- Fixed frame piece inside a turning conveyor drum. It joins the front shaft to the motor and carries the countershaft. 4,000 a year, as light as practical.
- Datum: front face and drum axis.
- Shaft peg: 17.03 mm, 22 mm deep from the front, with a 5 × 5 × 16 key on the side away from the countershaft.
- Countershaft, 20 mm off the axis: needle bearing 14 mm outside from 0.5 to 10.5 mm; ball bearing 19 mm outside from 25 to 31 mm, which locates it both ways.
- Its wheel, 34 mm across, turns from 35.5 to 45.5 mm.
- Motor shield: face at 52 mm, register 56.96 × 3 mm, four M4 rods on a 67 mm circle, 45° from the countershaft's direction.
- The shell's 77 mm bore turns round it. A geared rim ends 2 mm in front.
- Loads at the start: up to 55 Nm bending, 21 Nm torque, about 1.5 kN at the needle bearing.
- Oil mist, warm.

At 4,000 a year a die pays for this shape, and aluminium keeps it light. A 4 mm plate with three ribs joins a shaft hub to a skirt 64 mm across. The skirt is open on one side, because the wheel reaches 37 mm from the axis and needs that gap.

The parting lies behind the plate, with draft both ways from it. Four lugs take the M4 threads, 10 mm deep.

Register, shaft bore and both bearing seats are then cut in one set-up, as the gears depend on their 20 mm spacing. The needle seat is 13.97 mm, tight because light metal gives. The ball bearing sits between a shoulder at 25 mm and a circlip groove at 31 mm, beyond the end of the pressed peg.

The hub is 34 mm long. The key takes 21 Nm / 8.5 mm = 2,470 N on 2 × 11 mm of keyway wall, which is 112 N/mm² at the start and 45 when running.

CAD program (CadQuery, mm):

```python
"""Gear housing."""

from math import cos, radians, tan
import cadquery as cq

SHAFT_D = 17
PEG_L = 22
SHAFT_KEY = (5, 16)
SHAFT_KEY_HUB = 2.3
OFFSET = 20
REGISTER_D = 57
REGISTER_H = 3
NEEDLE, PINION_BEARING = (10, 14, 10), (8, 19, 6)  # HK1010 and ISO 15 698
NEEDLE_SEAT = NEEDLE[1] - 0.03  # R6, in light metal
BORE_CLIP_GROOVE = (20, 1.1)
WALL, STOCK, DRAFT, CAST_R = 4, 0.5, 1.5, 1.2
FRAME_D = 75
TIE_CIRCLE = 67
TIE_TAP_L = 10
GEARBOX_Z, GEARBOX_HUB_L, SKIRT_L, SKIRT_D, LUG_D = 46, 34, 18, 64, 9.5
CAST_HUB_D, PINION_BOSS_D, NOSE_D, NEEDLE_BOSS_D = 32, 26, 30, 21
PINION_SEAT_Z = PEG_L + 3  # the thin ball bearing lies beyond the pressed peg
RIB_H = 7
RIB_R = 27
PINION_BEARING_Z = GEARBOX_Z + PINION_SEAT_Z
SPACER_Z = PINION_BEARING_Z + PINION_BEARING[2]


def turned(points):
    """A round piece from the (diameter, z) points of its half section."""
    half = cq.Workplane("XZ").polyline([(d / 2, z) for d, z in points]).close()
    return half.revolve(360, (0, 0), (0, 1))


def drafted(height, angle=DRAFT):
    """What a diameter loses over a drafted height."""
    return 2 * height * tan(radians(angle))


def cored(d, start, end):
    """A drafted core pin from start to end, for a bore that is machined to d."""
    mouth = d - STOCK
    return turned([(0, start), (mouth, start), (mouth - drafted(abs(end - start)), end), (0, end)])


def hub_keyway(length):
    return cq.Workplane("XY").box(SHAFT_D / 2 + SHAFT_KEY_HUB, SHAFT_KEY[0], length, centered=(False, True, False)).translate(
        (-(SHAFT_D / 2 + SHAFT_KEY_HUB), 0, 0))


def cast_gear_housing():
    plate, end = GEARBOX_HUB_L - WALL, GEARBOX_HUB_L + SKIRT_L + STOCK

    def parted(d, top=end):
        """A round that is widest at the parting, behind the plate."""
        crown = [(d - drafted(top - GEARBOX_HUB_L), top)] if top > GEARBOX_HUB_L else []
        return turned([(0, plate), (d - drafted(WALL, 3), plate), (d, GEARBOX_HUB_L), *crown, (0, top)])

    outer, inner = SKIRT_D / 2, SKIRT_D / 2 - WALL - STOCK
    c = cos(radians(45))
    skirt = (  # the skirt is open where the input wheel runs
        cq.Workplane("XY", origin=(0, 0, GEARBOX_HUB_L))
        .moveTo(outer * c, outer * c)
        .threePointArc((-outer, 0), (outer * c, -outer * c))
        .tangentArcPoint((inner * c, -inner * c), relative=False)
        .threePointArc((-inner, 0), (inner * c, inner * c))
        .tangentArcPoint((outer * c, outer * c), relative=False)
        .close()
        .extrude(SKIRT_L + STOCK, taper=DRAFT)
    )
    lug = parted(LUG_D).val()
    lugs = cq.Workplane("XY").polarArray(TIE_CIRCLE / 2, 45, 360, 4).eachpoint(lambda loc: lug.moved(loc))
    ribs = (
        cq.Workplane(cq.Plane(origin=(0, 0, plate), xDir=(1, 0, 0), normal=(0, 0, -1)))
        .polarArray(RIB_R / 2 + 4, 90, 180, 3)
        .slot2D(RIB_R - 8, WALL)
        .extrude(RIB_H, taper=2 * DRAFT)
    )
    hub = turned([(0, plate), (CAST_HUB_D + 2 * CAST_R, plate), (CAST_HUB_D, plate - CAST_R),
                  (CAST_HUB_D - drafted(plate), -STOCK), (0, -STOCK)])
    boss = turned([(0, plate), (PINION_BOSS_D + 2 * CAST_R, plate), (PINION_BOSS_D, plate - CAST_R), (PINION_BOSS_D - 0.4, PINION_SEAT_Z - 2),
                   (NEEDLE_BOSS_D + 0.8, PINION_SEAT_Z - 5), (NEEDLE_BOSS_D - 0.3, -STOCK), (0, -STOCK)])

    casting = (
        parted(SKIRT_D, GEARBOX_HUB_L)
        .union(skirt)
        .union(lugs)
        .intersect(parted(FRAME_D))
        .union(parted(NOSE_D, GEARBOX_HUB_L).translate((OFFSET, 0, 0)))
        .union(ribs)
        .union(hub)
        .union(boss.translate((OFFSET, 0, 0)))
        .cut(cored(NEEDLE[1], -STOCK, PINION_SEAT_Z + STOCK).translate((OFFSET, 0, 0)))
        .cut(cored(PINION_BEARING[1], GEARBOX_HUB_L, PINION_SEAT_Z + STOCK).translate((OFFSET, 0, 0)))
    )
    for mouth_z in (-STOCK, GEARBOX_HUB_L):
        casting = casting.cut(cored(SHAFT_D, mouth_z, GEARBOX_HUB_L / 2))
    return casting


end, clip = GEARBOX_HUB_L + SKIRT_L, SPACER_Z - GEARBOX_Z
shaft_bore = turned([(0, 0), (SHAFT_D + 1, 0), (SHAFT_D, 0.5), (SHAFT_D, GEARBOX_HUB_L), (0, GEARBOX_HUB_L)])
pinion_bore = turned([(0, 0), (NEEDLE[1] + 1, 0), (NEEDLE_SEAT, 0.5), (NEEDLE_SEAT, PINION_SEAT_Z), (PINION_BEARING[1], PINION_SEAT_Z),
                      (PINION_BEARING[1], GEARBOX_HUB_L), (0, GEARBOX_HUB_L)])
clip_groove = cq.Workplane("XY", origin=(OFFSET, 0, clip)).circle(BORE_CLIP_GROOVE[0] / 2).extrude(BORE_CLIP_GROOVE[1])
register = turned([(0, end - REGISTER_H - 0.5), (REGISTER_D, end - REGISTER_H - 0.5), (REGISTER_D, end - 0.5),
                   (REGISTER_D + 1, end), (0, end)])

housing = (
    cast_gear_housing()
    .intersect(cq.Workplane("XY").circle(FRAME_D).extrude(end))  # both ends are faced
    .cut(shaft_bore)
    .cut(hub_keyway(GEARBOX_HUB_L))
    .cut(pinion_bore.translate((OFFSET, 0, 0)))
    .cut(clip_groove)
    .cut(register)
)
for d, depth in ((4, TIE_TAP_L), (3.3, TIE_TAP_L + 3)):  # M4
    housing = housing.cut(
        cq.Workplane("XY", origin=(0, 0, end)).polarArray(TIE_CIRCLE / 2, 45, 360, 4).circle(d / 2).extrude(-depth)
    )

result = housing
```
